- One flank of an unmanned helicopter's frame; the same piece serves left and right. 120 a year.
- Positions are (y aft of mast, z above ground), mm.
- M4 screws into: gearbox plate (-166/-104/-22/24/54, 440); servo bridges (-46.9 and 68.9, 487/517); nose floor (-414/-362/-310, 297); rear bulkhead (82, 338/374/410); boom bulkhead (185, 430/443/483/496).
- M3 screws for trays (-276/-196, 463), (116/160, 439); canopy posts (-163, 474/490), (-14, 458/474), (-355, 324), (-71, 454), (-135, 504), (141, 452); regulator (-254/-210, 508); socket (-190/-154, 418).
- Socket opening 24 × 13 at (-172, 418); 6 mm switch at (-190, 437).
- A battery box outside needs M3 threads at (-255/-160/-65/30, 394), and free room below z 345 from y -297 to 43.
- A belt runs inside at y -160 to -18, z 411 to 431: air out, fingers not in.
- Through the plate pass the battery box's plug, put in by hand, 10 × 20 at (-214, 424), the camera's 3 mm lead at (-209, 483), and a 16 mm strap at (-232, 493) that ties a backup battery to the top rail.
- Hard landing: 2.8 kN on one boom bulkhead screw.

Every neighbour is screwed on flat, so this is a flat plate with one outline and many holes, which suits laser cutting. I use 2 mm 6061.

The boom bulkhead's screws set the thickness: 2.8 kN on a 4 mm screw in 2 mm of plate is 350 MPa of bearing, against about 390 at yield. The plate also runs on to y = 194, so that almost 7 mm of metal lies behind those holes.

The lower edge steps up to z = 386 over the battery box. Two millimetres of plate are too thin for good M3 threads, so the box's holes are drilled to 4.2 mm for clinch nuts.

Windows with 7 mm corners take out weight and leave straight members between the screw rows. Beside the belt there are eight slots, 42 × 7 mm, which let air out and are too narrow for a finger. The window ahead of them, y -296 to -204 and z 408 to 448, is 40 mm high and ends only 44 mm ahead of the belt, so through the bare window fingers can reach in. A slotted cover therefore closes it on each flank: it hooks behind the window's front edge, and one M3 screw holds it in a clinch nut, for which the plate has a 4.2 mm hole at (-197, 428). I ask the frame's designer for this cover, in 1 mm sheet that laps 3 mm over the window's other edges, with an ear 10 mm wide round the screw, clear of the switch, and slots 7 mm wide at most. It comes off to reach the battery's plug, and the belt must not run without it. All openings are cut in every plate, so one drawing serves both sides.

CAD program (build123d, mm):

```python
"""Side plate."""

import math
from functools import cache
from build123d import *

SIDES = (1, -1)
CLEAR = {3: 3.4, 4: 4.5, 5: 5.5, 6: 6.6, 8: 8.5}
SERVO_Z = 502
SERVO_HORN = 19
SWASH_R = 2 * SERVO_HORN / math.cos(math.radians(30))
SERVO_SETBACK = 11
LUG_DEPTH = 10
BRIDGE_T = 8
BRIDGE_SCREW = 15
BRIDGE_Y = (-SWASH_R / 2 - SERVO_SETBACK - LUG_DEPTH, SWASH_R + SERVO_SETBACK + LUG_DEPTH)
DECK_Z = 446
DECK_T = 12
FRAME_TOP = 526
PLATE_T = 2
KEEL_SPAN = (-287, 42)
KEEL_Z = 328
KEEL_SLIDE = 8
KEEL_HOLES = [(y, 394) for y in (-255, -160, -65, 30)]
COVER_HOLE = (-197, 428)  # holds the slotted cover that keeps fingers out of the window ahead of the belt
FLOOR_Z, FLOOR_T, FLOOR_Y, FLOOR_L = 292, 10, -362, 128
FLOOR_SCREWS, DECK_SCREWS = (-52, 0, 52), (-166, -104, -22, 24, 54)
REAR_WALL_Y, REAR_WALL_T, REAR_WALL_SCREWS = 88, 12, (-32, 4, 40)
STERN_Z = 370
BOOM_WALL_Y, BOOM_WALL_T, BOOM_WALL_SCREWS = 190, 10, (-33, -20, 20, 33)
FRAME_END = BOOM_WALL_Y + 4  # the side plates run on behind the screws that carry the boom
BOOM_Z = 463
TRAY_SCREW_Z = 11
TRAY_INSET = 14
POWER_TRAY, POWER_TRAY_L, AVIONICS_TRAY, AVIONICS_TRAY_L = (0, -236, 452), 108, (0, 138, 428), 72
SUPPLY_AT, SUPPLY_SCREW, ARMING_AT, ARMING_SCREW, MASTER_AT = (-232, 508), 22, (-172, 418), 18, (-190, 437)
COWL_HALF = 84.5
SEAMS = (-163, -14)
LATCHES = [(SEAMS[0], 468), (SEAMS[1], 452)]
LATCH_HOLES = (6, 22)
NOSE_FIX, MIDDLE_FIX, UPPER_FIX, REAR_FIX = (81, -355, 324), (COWL_HALF, -71, 454), (84, -135, 504), (76, 141, 452)


def outline(*corners):
    """A flat face through corners (x, y), or (x, y, radius) where they are rounded."""
    points, runs = [Vector(*c[:2]) for c in corners], []
    for k, corner in enumerate(corners):
        here = points[k]
        a, b = (points[k - 1] - here).normalized(), (points[(k + 1) % len(points)] - here).normalized()
        half, r = math.acos(a.dot(b)) / 2, sum(corner[2:])
        runs.append((here + a * (r / math.tan(half)), here + (a + b).normalized() * (r / math.sin(half) - r), here + b * (r / math.tan(half))))
    edges = []
    for before, run, corner in zip([runs[-1], *runs], runs, corners):
        edges += [Edge.make_line(before[2], run[0]), *([Edge.make_three_point_arc(*run)] if corner[2:] else [])]
    face = Face(Wire(edges))
    return face if face.normal_at().Z > 0 else -face


def tray_holes(at, length):
    return [(at[1] + s * (length / 2 - TRAY_INSET), at[2] + TRAY_SCREW_Z) for s in SIDES]


FRAME_HOLES = [*((y, DECK_Z - DECK_T / 2) for y in DECK_SCREWS),
               *((y + math.copysign(BRIDGE_T / 2, y), SERVO_Z + s * BRIDGE_SCREW) for y in BRIDGE_Y for s in SIDES),
               *((FLOOR_Y + y, FLOOR_Z + FLOOR_T / 2) for y in FLOOR_SCREWS),
               *((REAR_WALL_Y - REAR_WALL_T / 2, STERN_Z + z) for z in REAR_WALL_SCREWS),
               *((BOOM_WALL_Y - BOOM_WALL_T / 2, BOOM_Z + z) for z in BOOM_WALL_SCREWS)]
TRAY_HOLES = [*tray_holes(POWER_TRAY, POWER_TRAY_L), *tray_holes(AVIONICS_TRAY, AVIONICS_TRAY_L)]
LATCH_POSTS = [(y, z + rise) for y, z in LATCHES for rise in LATCH_HOLES]
COWL_POSTS = [fix[1:] for fix in (NOSE_FIX, MIDDLE_FIX, UPPER_FIX, REAR_FIX)]
SUPPLY_HOLES = [(SUPPLY_AT[0] + s * SUPPLY_SCREW, SUPPLY_AT[1]) for s in SIDES]
ARMING_HOLES = [(ARMING_AT[0] + s * ARMING_SCREW, ARMING_AT[1]) for s in SIDES]


@cache
def make_side_plate():
    """Drawn flat: its x is the aircraft's y, its y the height."""
    bay = KEEL_SPAN[0] - KEEL_SLIDE - 2
    with BuildPart() as part:
        with BuildSketch():
            add(outline((FLOOR_Y - FLOOR_L / 2, FLOOR_Z, 4), (bay, FLOOR_Z, 4), (bay, 386, 6), (KEEL_SPAN[1] + 1, 386, 4),
                        (KEEL_SPAN[1] + 1, KEEL_Z, 3), (REAR_WALL_Y, KEEL_Z, 3), (REAR_WALL_Y, 423, 8), (FRAME_END, 423, 3), (FRAME_END, 504, 4),
                        (90, FRAME_TOP, 20), (-270, FRAME_TOP, 30), (FLOOR_Y - FLOOR_L / 2, 440, 20)))
            for window in ([(-410, 340), (-314, 340), (-410, 424)], [(-314, 358), (-314, 482), (-400, 434)],
                           [(-296, 408), (-204, 408), (-204, 448), (-296, 448)], [(-296, 476), (-180, 476), (-180, 497), (-296, 497)],
                           [(-148, 456), (-86, 456), (-62, 512), (-114, 512), (-148, 480)], [(0, 456), (88, 456), (50, 480), (50, 512), (0, 512)],
                           [(100, 466), (170, 466), (170, 492), (100, 508)]):
                add(outline(*((*corner, 7) for corner in window)), mode=Mode.SUBTRACT)
            with Locations((-40, 418)):  # vents beside the belt, too narrow for a finger
                with GridLocations(50, 12, 4, 2):
                    SlotOverall(42, 7, mode=Mode.SUBTRACT)
            with Locations(ARMING_AT):
                RectangleRounded(24, 13, 2, mode=Mode.SUBTRACT)
            with Locations(MASTER_AT):
                Circle(3.2, mode=Mode.SUBTRACT)
            with Locations(*FRAME_HOLES):
                Circle(CLEAR[4] / 2, mode=Mode.SUBTRACT)
            with Locations(*TRAY_HOLES):
                Circle(1.9, mode=Mode.SUBTRACT)
            with Locations(*LATCH_POSTS, *COWL_POSTS, *SUPPLY_HOLES, *ARMING_HOLES):
                Circle(CLEAR[3] / 2, mode=Mode.SUBTRACT)
            with Locations(*KEEL_HOLES, COVER_HOLE):  # for clinch nuts
                Circle(2.1, mode=Mode.SUBTRACT)
        extrude(amount=PLATE_T)
    return part.part


result = make_side_plate()
```
